A hydraulic cylinder is bolted to the end of a welded frame, but it must not be clamped there: as the frame bends, the cylinder's end has to shift 1.5 mm sideways, move 1 mm lengthwise and tilt a little. The M20 bolt screws into the cylinder's base and still has to be tight, or it will shake loose. Design the spacer that it is tightened on.

The frame is 47 mm thick at the bolt, and its hole will be drilled to suit your part. Under the bolt's head is a washer, 21 x 37 x 3 mm, which must still catch the frame all round when the cylinder pulls with 10.7 kN. Outdoors; 600 a year.

The spacer is 48 mm long, 1 mm more than the frame's thickness. The bolt clamps washer, spacer and base into one piece, and the frame sits between them with 1 mm of play.

The bore is 21 mm to pass the bolt. The outside is a compromise. A thicker wall bears more preload but needs a larger hole, and the washer then catches less. At 25 mm outside, the hole is 28 mm, and the washer overlaps it by 4.5 mm, or 3 mm when pushed fully to one side.

That leaves a 2 mm wall with 145 mm² of section. At 100 Nm the bolt pulls about 25 kN, which is 173 MPa; with well-oiled threads it could be near 250. S355 stands that, but not the several times higher torque usual for an M20 bolt, so 100 Nm is a limit for the assembly sheet.

It is sawn from precision tube, tumbled and zinc plated.

CAD program (CadQuery, mm):

```python
"""Anchor sleeve."""

import cadquery as cq

BAR_W = 65
RECESS_DEEP = 18
END_PLAY = 1
ANCHOR_SLEEVE = (21, 25, BAR_W - RECESS_DEEP + END_PLAY)


def make_ring(inside, outside, length):
    return cq.Workplane("XY").circle(outside / 2).circle(inside / 2).extrude(length)


result = make_ring(*ANCHOR_SLEEVE)
```
